This is the outer side of the driver's compartment on a toy excavator. It bears none of the arm's load, only a child's grip. Heights are from the cab floor's upper face, lengths from the middle of the cab, forward positive. The floor runs from -30.5 to 30.5 mm and has notches 9.4 x 2.6 mm at ±17.5 mm. The roof's underside is at 40 mm; the roof ends at 21 mm in front and has notches 5.4 x 2.6 mm at -24 and 10 mm. A cross wall 2.5 mm thick meets this one at -16 mm, with a tab 9.5 mm long centred 32 mm up and a 2 mm screw 24 mm up. Water hoses sweep past the rear when the cab turns and need the space behind -25 mm, up to 24 mm high. 20,000 a year.

With only handling loads, the wall can be a plain plate of 2.5 mm plywood. A laser cuts the curved nose as easily as a straight edge.

Two 9.5 mm tabs go down into the floor and two 5.5 mm tabs up into the roof, each 0.1 mm longer than its notch. The notches are open at the side, so tabs alone wouldn't hold the wall. A 9.4 mm slot for the cross wall's tab and a 2.2 mm hole for its screw pull it inward.

At the rear the wall is cut back by 6 mm up to a height of 25 mm, then slopes out to its full length at 31 mm. Its lower edge therefore starts at -24.5 mm, clear of the hoses. In front it rises straight for 7.5 mm from the end of the floor, then curves back to the roof's front edge at 21 mm.

The model, in CadQuery:

```python
"""Cab outer wall."""

import cadquery as cq

T = 2.5                     # basswood plywood
FIT = 0.1                   # a slot is this much shorter than its tab; tabs locate, the cross wall's screw holds
SLOT_PLAY = 0.2             # and this much wider than the sheet, whose thickness varies by 8%
LEAD_IN = 0.4               # on the corners of every tab
TAB, SHORT_TAB = 9.5, 5.5
SMALL_HOLE = 2.2
CAB_L = 61
CAB_H = 40
CAB_TAB_X = (-17.5, 17.5)
ROOF_FRONT = 21
ROOF_TAB_X = (-24, 10)
NOSE_H = 7.5                # the walls' fronts curve back from this height
CAB_BACK_X, CAB_BACK_TAB, CAB_BACK_SCREW = -16, 32, 24
RELIEF_L, RELIEF_H = 6, 25  # the compartment's walls are cut back at the rear, where they swing past the hoses


def tabs(points, length, outer):
    """A row of tabs along x, with the lead-in on their outer side."""
    return (
        cq.Workplane("XY")
        .pushPoints(points)
        .box(length, T, T, centered=(True, True, False))
        .edges(f"|Z and {outer}")
        .chamfer(LEAD_IN)
    )


def compartment_wall():
    """Either wall of the driver's compartment."""
    rear = -CAB_L / 2
    return (
        cq.Workplane("XY")
        .moveTo(CAB_L / 2, 0)
        .lineTo(CAB_L / 2, NOSE_H)
        .tangentArcPoint((ROOF_FRONT, CAB_H), relative=False)
        .lineTo(rear, CAB_H)
        .lineTo(rear, RELIEF_H + RELIEF_L)
        .lineTo(rear + RELIEF_L, RELIEF_H)
        .lineTo(rear + RELIEF_L, 0)
        .close()
        .extrude(T)
        .union(tabs([(x, -T / 2) for x in CAB_TAB_X], TAB, "<Y"))
        .union(tabs([(x, CAB_H + T / 2) for x in ROOF_TAB_X], SHORT_TAB, ">Y"))
        .pushPoints([(CAB_BACK_X, CAB_BACK_TAB)])
        .rect(T + SLOT_PLAY, TAB - FIT)
        .cutThruAll()
        .pushPoints([(CAB_BACK_X, CAB_BACK_SCREW)])
        .circle(SMALL_HOLE / 2)
        .cutThruAll()
    )


result = compartment_wall()
```
